- Closes a control box on a beach machine and carries its display, which the operator reads through it. One a year; sun and light spray.
- Datum: x from the box's back edge, y from its middle, z outward from its rim. Millimetres.
- The box is 54 deep in x and 150 long. Its cavity starts at x 3.05.
- The box's back lies against an upright wall. The lid faces up, and slopes down at 38° from its back edge.
- Four bosses take 2.9 mm screws at x 11 and 49.5, y ±69.5.
- Two ears of the box stand up through the lid's plane at the back edge, out to x 5.1. They are 18 wide, at y 22 and −32.
- Display: board 36 × 80, centred at x 31, y −12. Its holes are 31 × 75 apart, for 2.2 × 6.5 mm screws from behind. The bezel is 24.3 × 71.3 and stands 7.6 above the board's face. The board is 1.6 thick.

A flat ASA plate, 2.2 mm thick, printed face down so that the visible side is smooth and the display's posts rise from its back.

**Display.** The bezel should end flush with the lid, where it sheds sand and is easy to wipe. The posts are therefore 7.6 − 2.2 = 5.4 mm high and 5 mm across. A 2.2 × 6.5 mm screw leaves 4.9 mm in the plastic after the board. The 1.8 mm pilot holes are 6.2 mm deep and stop 1.4 mm short of the face, so nothing shows in front. The window is 0.6 mm larger than the bezel each way. That leaves a gap of 0.3 mm all round. Left open, it would let water that runs down the slope reach the display's board. Water would also get in between the bezel and the glass, which a display of this kind leaves unsealed. A clear self-adhesive outdoor film, 35 × 82 mm, therefore covers the bezel, its glass and the gap round it, with 5 mm stuck to the lid on every side. It goes on once the display is screwed in, and is renewed whenever the display is changed.

**Edges.** The plate starts at x 3, where the cavity begins, and ends flush with the box. Two notches clear the ears by 0.3 mm. Four 3.2 mm holes pass the lid's screws. The plate overlaps the box's back wall by only 0.05 mm and the notches open into the cavity, so bare joints would let water from the wall above run in there too. Neutral-cure silicone closes them: a 3 mm bead along the back edge and round both ears, laid with the lid screwed on and cured before the machine is used. To open the box, the bead is cut, and a new one is laid afterwards.

The part in CadQuery (millimetres):

```python
"""Pod lid."""

import math
import cadquery as cq

LCD_BEZEL_L = 71.3
LCD_BEZEL_W = 24.3
LCD_FRONT = 7.6
LCD_HOLES = [(x * 15.5, y * 37.5) for x in (-1, 1) for y in (-1, 1)]
PILOT = {2.2: 1.8, 2.9: 2.3}  # for screws that cut their own thread
BEAM_L = 2000
BEAM_START = 10  # the sizes from BEAM_L to POD_Y serve here only to place the ears along y
SPAN = BEAM_L + 2 * BEAM_START
SIDE_HOLE_YS = (26, 80)
POD_Y = 1972
POD_TILT = 38
POD_W = 54
POD_L = 150
POD_WALL = 4
POD_EAR_W = 18
LID_START = 3
LID_T = 2.2
LID_PLAY = 0.3
POD_EARS, POD_BACK = [SPAN - y - POD_Y for y in SIDE_HOLE_YS], POD_WALL / math.cos(math.radians(POD_TILT))
LID_SCREWS = [(u, v * (POD_L / 2 - 5.5)) for u in (11, POD_W - 4.5) for v in (-1, 1)]
LCD_AT = (31, -12)

post = LCD_FRONT - LID_T
lid = cq.Workplane("XY", origin=(LID_START, 0, 0)).box(
    POD_W - LID_START, POD_L, LID_T, centered=(False, True, False)
)
posts = cq.Workplane("XY", origin=(*LCD_AT, -post)).pushPoints(LCD_HOLES)
lid = lid.union(posts.circle(2.5).extrude(post))
lid = lid.cut(posts.circle(PILOT[2.2] / 2).extrude(post + 0.8))

# once fitted, a clear film covers the window, and silicone closes the back edge and the notches
window = (
    cq.Workplane("XY", origin=(*LCD_AT, 0))
    .rect(LCD_BEZEL_W + 0.6, LCD_BEZEL_L + 0.6)
    .extrude(LID_T)
)
screws = cq.Workplane("XY").pushPoints(LID_SCREWS).circle(1.6).extrude(LID_T)
notches = (
    cq.Workplane("XY")
    .pushPoints([(0, v) for v in POD_EARS])
    .rect(2 * (POD_BACK + LID_PLAY), POD_EAR_W + 2 * LID_PLAY)
    .extrude(LID_T)
)
lid = lid.cut(window).cut(screws).cut(notches)

result = lid
```
